- Cools a 4 W processor chip in a rack switch; one in each of 20,000 switches a year.
- Datum: centre of the chip, on its top face; mm.
- Chip: 27 × 27, its top 2.3 above a board 1.6 thick.
- Held by two push pins of 3 mm diameter, at (−16, −26.5) and (16, 26.5). Each pin has 12.9 between its barb under the board and its head. Between head and sink goes a spring 4.8 across, which gives about 7 N at a length of 6.
- A second circuit board begins at x −26. The case's ceiling is 33.5 above the chip.
- Air moves slowly along x, at up to 55 °C. Reckon on 15 W/m²K.
- Keep the chip's top below 90 °C.

The allowance is 35 K for 4 W, so at 15 W/m²K at least 4 / (15 × 35) = 0.0076 m² is needed. Nine fins 14 mm high and 44 mm long, with their base, give about 0.013 m² and a rise near 20 K.

An extrusion in 6063 aluminium suits this: one section, sawn to length, drilled and black anodised. The fins run along x with the air. They are 1.2 mm thick with 4.2 mm gaps, which a die bears easily.

The pins set the base: 12.9 − 1.6 − 2.3 − 6 leaves 3 mm. They also set the width of 62 mm. The fins occupy only the middle 44.4 mm, so each spring has a bare ledge and stands 1.9 mm clear of the nearest fin. The 44 mm length stops 4 mm short of the neighbouring board.

Two 3.2 mm holes on a diagonal balance the 14 N about the chip's centre.

CAD program (OpenSCAD, mm):

```openscad
// Processor sink.

$fn = 96;

SINK_BASE = 3;
SINK_PINS = [[-16, -26.5], [16, 26.5]];
PIN_HOLE = 3.2;

SOC_SINK_L = 44;
SOC_SINK_WIDTH = 62;
SOC_SINK_FINS = 9;
SOC_SINK_PITCH = 5.4;
SOC_SINK_FIN = 1.2;
SOC_SINK_HEIGHT = 14;

FILLET = 0.5;
eps = 0.01;

function row(count, pitch, centre = 0) =
    [for (i = [0 : count - 1]) centre + pitch * (i - (count - 1) / 2)];

// Rounds the outer corners and fills the inner ones.
module fillet_profile(r) {
    offset(r = r) offset(delta = -r)
        offset(r = -r) offset(delta = r)
            children();
}

module sink_body(length, width, base, fins, pitch, fin, height) {
    translate([-length / 2, 0, 0])
        rotate([90, 0, 90])
            linear_extrude(height = length)
                fillet_profile(FILLET)
                    union() {
                        translate([-width / 2, 0])
                            square([width, base]);
                        for (y = row(fins, pitch))
                            translate([y - fin / 2, base])
                                square([fin, height]);
                    }
}

module sink() {
    difference() {
        sink_body(SOC_SINK_L, SOC_SINK_WIDTH, SINK_BASE, SOC_SINK_FINS,
                  SOC_SINK_PITCH, SOC_SINK_FIN, SOC_SINK_HEIGHT);
        for (p = SINK_PINS)
            translate([p[0], p[1], -eps])
                cylinder(d = PIN_HOLE, h = SINK_BASE + 2 * eps);
    }
}

sink();
```
